Design the driven gear that tilts a small camera. Distances are along the tilt axis, outward from the head's middle, in mm. Angles are with the camera looking ahead.

- Head, up to 11.3: its two shells clamp a square hole, 3.34 across flats, with a corner toward the pinion, open from 9.1. You drive the head through it.
- Yoke wall, 11.55 to 12.65: a 5.15 bore carries you.
- Pinion: 23 teeth, module 0.5, 20°, teeth thinned by 0.08, from 12.75 to 14.55, axis 12.25 away.
- Housing: 7.25 radius round you, closed by a cap at 17.
- A torsion spring of 5.7 inside diameter sits beyond the teeth and shrinks to about 5.3 in use. Its 0.3 wire leaves the coil, of mean radius 3, at 165° from the line to the pinion, anticlockwise seen from outside. This leg runs 3.4 clockwise along the tangent; hold its outer side, wherever the coil slides.

Torque is 10 mN m in use, 34 at stall, over 100° of travel. It runs dry. 100,000 a year.

The centre distance settles the teeth: 2 x 12.25 / 0.5 = 49, less the pinion's 23, leaves 26. The tip diameter is 14 mm, which clears the housing by 0.25 mm. At stall the tooth force is 34 / 6.5 = 5.2 N on a face 1.8 mm wide, light work for acetal. Acetal also runs dry in the yoke's plastic bore.

One moulding does four jobs along the axis. A 3.4 mm square enters the head, 0.06 mm larger than its hole, so the clamped shells leave no play. Next comes a 5 mm journal, then the teeth. Beyond them a 5 mm hub, ending at 16.85, carries the spring.

A 1.2 mm peg stands on the gear's face, 4.6 mm from the axis, against the outer side of the spring's short leg. It reaches 16.2, far enough to hold the leg when the coil slides. A 2.8 mm pocket in the hub keeps the plastic from getting thick. Feeding the mould on the axis keeps the teeth round.

CAD program (FreeCAD, mm):

```python
"""Tilt gear. Along z, as far from z = 0 as it sits from the head's middle."""

import math
import FreeCAD as App
import Part
from FreeCAD import Vector

RIB_DRAFT = 0.6  # ribs, bosses and bores
HEAD_HALF = 11.3
HEAD_ROOM = (18.2, 12.8, 2)
YOKE_X = 11.55
YOKE_T = 1.1
RIM_X = 17
MODULE = 0.5
GEAR_TEETH = 26
GEAR_W = 1.8
TOOTH_PLAY = 0.08
JOURNAL_D = 5
SQUARE = 3.4
BIAS_R = 3
BIAS_WIRE = 0.3
BIAS_TURNS = 3.25
BIAS_LEGS, BIAS_EXIT, BIAS_PEG_D = (3.4, 9), -105, 1.2  # short and long leg; where the long one leaves the coil


def tan(degrees):
    return math.tan(math.radians(degrees))


def polar(r, degrees, z=0):
    return Vector(r * math.cos(math.radians(degrees)), r * math.sin(math.radians(degrees)), z)


def post(at, z0, z1, d, slope=RIB_DRAFT):
    """A round boss or hole of diameter d at z0, narrowing toward z1."""
    base, axis, length = Vector(at[0], at[1], z0), Vector(0, 0, z1 - z0), abs(z1 - z0)
    if slope:
        return Part.makeCone(d / 2, d / 2 - length * tan(slope), length, base, axis)
    return Part.makeCylinder(d / 2, length, base, axis)


def bias_peg(angle, along):
    """Seen from outside, where a peg touches the outside of the spring's leg that leaves the coil at angle."""
    return App.Rotation(Vector(0, 0, 1), angle).multVec(Vector(BIAS_R + (BIAS_WIRE + BIAS_PEG_D) / 2, along, 0))


def spur_gear(teeth, z):
    """Involute teeth at 20 degrees, with one tooth on the x axis."""
    pitch = MODULE * teeth / 2
    base, root, tip = pitch * math.cos(math.radians(20)), pitch - 1.25 * MODULE, pitch + MODULE

    def half(r):
        pressure = math.acos(min(base / r, 1))
        return math.degrees((math.pi * MODULE / 2 - TOOTH_PLAY) / (2 * pitch) + tan(20) - math.radians(20) - math.tan(pressure) + pressure)

    edges = []
    for k in range(teeth):
        at = 360 / teeth * k
        rise = [polar(r, at - half(r), z) for r in (root, pitch, tip)]
        fall = [polar(r, at + half(r), z) for r in (tip, pitch, root)]
        edges += [
            Part.Arc(*rise).toShape(),
            Part.makeLine(rise[2], fall[0]),
            Part.Arc(*fall).toShape(),
            Part.makeLine(fall[2], polar(root, at + 360 / teeth - half(root), z)),
        ]
    return Part.Face(Part.Wire(edges))


GEAR_X = YOKE_X + YOKE_T + 0.1
BIAS_START = BIAS_EXIT - 360 * BIAS_TURNS

gear = spur_gear(GEAR_TEETH, GEAR_X).extrude(Vector(0, 0, GEAR_W))
journal = post((0, 0), HEAD_HALF + 0.05, RIM_X - 0.15, JOURNAL_D, 0)

square_z = HEAD_ROOM[0] / 2 - 0.3
corners = [polar(SQUARE / math.sqrt(2), 90 * k, square_z) for k in range(4)]
square = Part.Face(Part.makePolygon(corners + corners[:1])).extrude(Vector(0, 0, HEAD_HALF + 0.05 - square_z))

peg = post(bias_peg(BIAS_START, 0.8 - BIAS_LEGS[0]), GEAR_X + GEAR_W, RIM_X - 0.8, BIAS_PEG_D, 0)  # holds the spring's short leg wherever the coil slides

gear = gear.multiFuse([journal, square, peg]).removeSplitter()
gear = gear.cut(post((0, 0), RIM_X, HEAD_HALF + 1, 2.8))

result = gear
Part.show(result)
```
